- A fingertip lifts this to let the air out of a pressure sprayer before it is opened.
- It sits on an upright valve stem. Datum: the stem's shoulder, 4.5 mm across. Above it come a neck 3.0 mm across and 1.6 mm long, then a 3.8 mm tip that ends 8.6 mm up.
- The pocket round it is 24 mm wide, with its floor 2.2 mm below the shoulder and its back wall 5.7 mm behind the axis. It is open in front and above.
- The stem lifts 3 mm against a spring of 11 to 13.4 N. A hard pull at the front edge is 25 N, and must not take the button off.
- It goes on from above, by hand, once the stem is in place. Pressing it down by mistake must do no harm.
- Outdoors, wet; 200,000 a year.

The pull comes at the front edge, about 8 mm off the stem, so the button tips before it lifts. I let that tipping lock it. A 0.4 mm crescent bead lies only on the back half of the boss, inside the stem's neck. A finger under the nose tilts the button against the pocket's back wall and presses the bead deeper in. I estimate that it holds about 60 N, to be proved by pulling the first mouldings.

To snap on, something must give. A slit 5.5 mm high parts the boss, and the plain front half is the spring. Three ribs tie the back half to the walls, so the bead stays put. It is 1.4 mm high in the 1.6 mm neck.

The nose narrows to 11 mm, with the 2.2 mm gap below it for a fingertip. Pressed down, the boss stands on the shoulder.

PP suits the snap. The walls are 1.2 mm, and a pin down the open hole forms the bead's top.

The model, in CadQuery:

```python
"""Relief button."""

from math import radians, tan
import cadquery as cq

DRAFT = 1
SLOPE = tan(radians(DRAFT))
RELIEF_TIP_D = 3.8
BUTTON_BACK, BUTTON_FRONT, BUTTON_W, BUTTON_NOSE_W, BUTTON_H = 5.3, 8, 19, 11, 9.6
BUTTON_NOSE_H = 4.7
BUTTON_WALL, BUTTON_RIB, BUTTON_RIB_Y, SLIT_H = 1.2, 0.9, 1.3, 5.5
BEAD_H = 1.4
BEAD_W = 0.4


def peg(d, end, root):
    """A boss or a cored hole, d across at its end, that widens by the draft toward its root."""
    return (
        cq.Workplane("XZ")
        .polyline([(0, end), (d / 2, end), (d / 2 + abs(root - end) * SLOPE, root), (0, root)])
        .close()
        .revolve(360, (0, 0, 0), (0, 1, 0))
    )


def slab(plane, corners, width, origin=(0, 0, 0)):
    """An outline on a plane, extruded evenly to both sides."""
    return (
        cq.Workplane(plane, origin=origin)
        .workplane(offset=-width / 2)
        .polyline(corners)
        .close()
        .extrude(width)
    )


def both_sides(*corners):
    """An outline from its right half."""
    return [*corners, *((-u, v) for u, v in reversed(corners) if u)]


def button_body(inset=0):
    outline = (
        cq.Workplane("XY")
        .polyline(both_sides((BUTTON_NOSE_W / 2, -BUTTON_FRONT), (BUTTON_W / 2, BUTTON_BACK)))
        .close()
    )
    if inset:
        outline = outline.offset2D(-inset)
    crown = (
        cq.Workplane("YZ", origin=(-BUTTON_W, 0, 0))
        .moveTo(-BUTTON_FRONT - 0.5, BUTTON_NOSE_H - 1.3 * inset)
        .threePointArc((0, BUTTON_H - 1.1 - inset), (BUTTON_BACK + 0.5, BUTTON_H - inset))
        .lineTo(BUTTON_BACK + 0.5, -1)
        .lineTo(-BUTTON_FRONT - 0.5, -1)
        .close()
        .extrude(2 * BUTTON_W)
    )
    return outline.extrude(BUTTON_H + 1, taper=DRAFT).intersect(crown)


bore, rib = RELIEF_TIP_D + 0.1, both_sides((BUTTON_RIB / 2, 0), (BUTTON_RIB / 2 + 0.1, BUTTON_H))

# ribs tie the back half of the boss to three walls
hollow = (
    button_body(BUTTON_WALL)
    .cut(peg(RELIEF_TIP_D + 2.2, 0, BUTTON_H))
    .cut(slab("XZ", rib, 2 * BUTTON_BACK, origin=(0, BUTTON_BACK, 0)))
    .cut(slab("YZ", rib, 300, origin=(0, BUTTON_RIB_Y, 0)))
)

# the boss is slit, and its front half springs; a finger under the nose presses the crescent bead of its back half into the stem's neck
bead_bore = (
    cq.Workplane("XY")
    .circle(bore / 2)
    .extrude(BEAD_H)
    .intersect(cq.Workplane("XY").center(0, -BEAD_W).circle(bore / 2).extrude(BEAD_H))
)
button = (
    button_body()
    .edges("not <Z")
    .fillet(0.6)
    .cut(hollow)
    .cut(bead_bore)
    .cut(peg(bore, BEAD_H, BUTTON_H))
    .cut(slab("YZ", both_sides((0.7, 0), (0.55, SLIT_H)), RELIEF_TIP_D + 3))
)

result = button
```
